A pool robot's roller brush is a plastic tube with a soft finned mat round it. This part closes the driven end, carries it in its bearing and brings in the torque: about 0.5 N·m running, 2.3 N·m if the brush jams.

All distances are outward from the tube's end. The tube's bore is 36 mm, with an inward channel 11.8 mm wide that reaches to 13.4 mm from the axis. The mat is 44 mm across at its base, ends flush, and must not creep off. The bearing's face, 21 mm across, is at 5.6 mm, and the holder behind it at 7 mm; its bore runs to 22 mm, 13.3 mm wide at the mouth and narrowing 0.6° a side. Leave 1 mm or more of end float. A 15 mm hole in a panel lies at 29 to 32 mm. The gear has a hexagon socket from 34.5 to 46 mm, which narrows 0.5° a side from 9.26 to 9.06 mm across flats, and a 2.5 mm web for a 3.5 × 13 screw. The tube must flood. We build 50,000 robots a year.

Torque enters at the hexagon and leaves at the tube's channel, so those two places set the shape. At 2.3 N·m the 9.2 mm root of the hexagon sees about 16 MPa in shear (2,300 ÷ (0.188 × 9.2³)), which suits glass-filled PP. It also moulds the journal, flange and skirt in one piece.

An 18 mm skirt enters the tube with 0.2 mm of interference a side at its root. A 12 mm keyway straddles the channel; its flank carries about 147 N. The flanks open by 0.6° a side for the mould and the channel is straight, so they bear near the flange first: on a third of the flank's 45 mm² that is about 10 MPa, which both plastics stand. The same slit lets the skirt spring inward.

A 46 mm flange covers the mat's end. The shoulder stands at 4.4 mm and leaves 1.2 mm of float. The journal is 13 mm there and narrows by the bearing's own 0.6°, so its play stays even. An 8 mm bore cores it out, and five 5 mm holes in the flange flood the tube.

The model, in build123d:

```python
"""Brush drive plug."""

from math import acos, cos, pi, radians, sin, tan
from build123d import *

Z = Vector(0, 0, 1)
RIB_DRAFT = 0.6
MEDIUM = (3.5, 2.8, 4.0, 7.4)
BRUSH_HEXAGON = 9
HOLDER_X = 132
PLAY = 0.3
PINION_X, PINION_WIDTH, PINION_WEB = 159.5, 14, 2.5
SHAFT_END = PINION_X + PINION_WIDTH - PINION_WEB
BRUSH_HALF = 125
TUBE_D = 40
TUBE_WALL = 2
JOURNAL_D = 13
DRIVE_JOURNAL = PINION_X - PLAY - BRUSH_HALF
TUBE_CHANNEL = (5.9, 13.4)  # half width and inner radius of the tube's channel, which takes the mat's edges, and which the plug drives
END_FLOAT, BRUSH_FLANGE, FLOOD_HOLE = 1.2, 1.4, 5  # play at each end of the brush; its bushings' flange; holes that flood its tube


def outline(points, r=0):
    """A flat face through points (x, y) or (x, y, corner radius), looking up."""
    if sum(a[0] * b[1] - a[1] * b[0] for a, b in zip(points, [*points[1:], points[0]])) < 0:
        points = points[::-1]
    corners = []
    for before, here, after in zip([points[-1], *points], points, [*points[1:], points[0]]):
        p, radius = Vector(*here[:2]), here[2] if len(here) > 2 else r
        u, v = (Vector(*before[:2]) - p).normalized(), (Vector(*after[:2]) - p).normalized()
        half = acos(max(-1, min(1, u.dot(v)))) / 2
        if radius and half < 1.56:
            back = radius / tan(half)
            corners.append((p + u * back, p + (u + v).normalized() * (radius / sin(half) - radius), p + v * back))
        else:
            corners.append((p,))
    edges = []
    for corner, following in zip(corners, [*corners[1:], corners[0]]):
        if len(corner) > 1:
            edges.append(Edge.make_three_point_arc(*corner))
        if (corner[-1] - following[0]).length > 1e-6:
            edges.append(Edge.make_line(corner[-1], following[0]))
    return Face(Wire(edges))


def prism(face, start, end, draft=0, plane=Plane.XY):
    """A face pulled from one level of a plane to another, narrowing on its way by the draft."""
    solid = Solid.extrude(face.moved(Location((0, 0, start))), Z * (end - start))
    if draft:
        sides = [f for f in solid.faces() if abs(f.normal_at().Z) < 0.5]
        solid = solid.draft(sides, Plane((0, 0, start), z_dir=Z * (end - start)), draft)
    return solid.moved(plane.location)


def block(x0, x1, y0, y1, z0, z1, draft=0, r=0):
    """A block that stands on z0 and narrows toward z1."""
    return prism(outline([(x0, y0), (x1, y0), (x1, y1), (x0, y1)], r), z0, z1, draft)


def peg(at, d, length, way=Z, draft=RIB_DRAFT):
    """A round boss, or the core pin of a hole: d across where it starts, narrowing by the draft."""
    plane = Plane(at, z_dir=way)
    if not draft:
        return Solid.make_cylinder(d / 2, length, plane)
    return Solid.make_cone(d / 2, d / 2 - length * tan(radians(draft)), length, plane)


def pilot(at, screw, depth, way=Z):
    """The cored hole in which a screw forms its thread."""
    return peg(Vector(at) - Vector(way) * 0.01, screw[1] + 0.15, depth, way)


def turned(profile):
    """A profile (r, z) turned about z."""
    return Solid.revolve(outline(profile).moved(Plane.XZ.location), 360, Axis.Z)


def around(solid, count, first=0):
    return [solid.rotate(Axis.Z, first + 360 * k / count) for k in range(count)]


def cut(*solids):
    add(list(solids), mode=Mode.SUBTRACT)


def polar(r, angle):
    return Vector(r * cos(angle), r * sin(angle))


def hexagon(across_flats):
    return outline([tuple(polar(across_flats / 2 / cos(pi / 6), k * pi / 3))[:2] for k in range(6)])


def brush_plug(journal):
    r, shoulder = TUBE_D / 2 - TUBE_WALL, HOLDER_X - BRUSH_FLANGE - END_FLOAT - BRUSH_HALF
    with BuildPart() as plug:
        with BuildSketch(Plane.XZ):
            Polygon((0, 0), (23, 0), (22.8, 4), (21.6, 5.2), (20.4, 5.2), (20.2, 2.5), (9.2, 2.5), (9, shoulder), (0, shoulder), align=None)
        revolve(axis=Axis.Z)
        add(peg((0, 0, shoulder), JOURNAL_D, journal - shoulder))
        # The skirt is slit by the keyway, and springs into the tube
        add(turned([(r - 2.5, 0), (r + 0.2, 0), (r, -16.5), (r - 0.6, -18), (r - 2.3, -18)]))
        cut(block(0, 20, -TUBE_CHANNEL[0] - 0.1, TUBE_CHANNEL[0] + 0.1, 0, -19, -RIB_DRAFT))
        cut(peg((0, 0, 0), 8, journal - 3), *around(peg((r - 2.7 - FLOOD_HOLE / 2, 0, 2.5), FLOOD_HOLE, 2.5, -Z), 5, 36))
    return plug.part


end = SHAFT_END - BRUSH_HALF
with BuildPart() as plug:
    add(brush_plug(DRIVE_JOURNAL))
    add(prism(hexagon(BRUSH_HEXAGON + 0.2), DRIVE_JOURNAL, end, 0.5))
    cut(pilot((0, 0, end), MEDIUM, 12, -Z))

result = plug.part
```
